Please design the target that trips limit and home sensors on three axes of a robot; 900 a year.

It is screwed to the end face of each moving slide, on two M3 threads 12 mm apart. Take these screws as the datum. The sensors are inductive, with 2.5 mm range on steel and a body 12 mm wide. Their sensing faces lie 9.7 mm to one side of the screws' line, and the slide passes over them at up to 1,200 mm/s. The slide itself comes no nearer to the sensing faces than 5 mm.

After a limit sensor trips, the slide can still run up to 19 mm into its buffer, and the signal must stay on. Keep within 30 mm of width. The place is enclosed and lightly greased, and the only load is the part's own inertia.

Steel is the right target: on aluminium an inductive sensor loses more than half its range, which would leave about 1 mm. So this is 1.5 mm DC01, laser-cut, bent once and zinc-plated.

The short leg lies on the slide's end face with two 3.4 mm holes. The other leg turns under the slide, with its outer face 8.5 mm from the screws. That leaves a 1.2 mm gap to the sensor, about half its range, and 2.3 mm between flag and slide.

Along the travel the flag is 21.5 mm long. The bend, 3 mm in radius outside, leaves 18.5 mm of that flat, but it curves away by only 0.8 mm in its first 2 mm, so steel stays within 2 mm of the sensor for 20.5 mm. That is more than the 19 mm overrun, so the limit signal lasts until the slide is stopped. It is 22 mm wide, which covers the 12 mm sensor with 5 mm to spare on each side. The inner bend radius equals the sheet's thickness.

The model, in FreeCAD:

```python
"""Sensor flag."""

import math
import FreeCAD as App
import Part
from FreeCAD import Vector

CLEAR = {2.5: 2.9, 3: 3.4, 4: 4.5, 5: 5.5, 6: 6.6, 8: 9}
FLAG_T, FLAG_W, FLAG_LEG, FLAG_DROP, FLAG_FOOT, FLAG_SCREWS = 1.5, 22, 5, 8.5, 20, 12


def make_flag():
    inner = FLAG_T - FLAG_DROP
    x = -FLAG_W / 2

    # The inner and outer bend radii share one centre
    bend_y, bend_z = inner + FLAG_T, -FLAG_T
    c = math.sqrt(0.5)

    def bend_point(radius):
        return Vector(x, bend_y - radius * c, bend_z + radius * c)

    leg_bottom = Vector(x, FLAG_LEG, 0)
    leg_top = Vector(x, FLAG_LEG, FLAG_T)
    outer_top = Vector(x, bend_y, FLAG_T)
    outer_side = Vector(x, -FLAG_DROP, bend_z)
    foot_outer = Vector(x, -FLAG_DROP, -FLAG_FOOT)
    foot_inner = Vector(x, inner, -FLAG_FOOT)
    inner_side = Vector(x, inner, bend_z)
    inner_top = Vector(x, bend_y, 0)

    profile = Part.Wire([
        Part.LineSegment(leg_bottom, leg_top).toShape(),
        Part.LineSegment(leg_top, outer_top).toShape(),
        Part.Arc(outer_top, bend_point(2 * FLAG_T), outer_side).toShape(),
        Part.LineSegment(outer_side, foot_outer).toShape(),
        Part.LineSegment(foot_outer, foot_inner).toShape(),
        Part.LineSegment(foot_inner, inner_side).toShape(),
        Part.Arc(inner_side, bend_point(FLAG_T), inner_top).toShape(),
        Part.LineSegment(inner_top, leg_bottom).toShape(),
    ])
    flag = Part.Face(profile).extrude(Vector(FLAG_W, 0, 0))

    for s in (-1, 1):
        flag = flag.cut(Part.makeCylinder(CLEAR[3] / 2, FLAG_T, Vector(s * FLAG_SCREWS / 2, 0, 0)))
    return flag


result = make_flag()
Part.show(result)
```
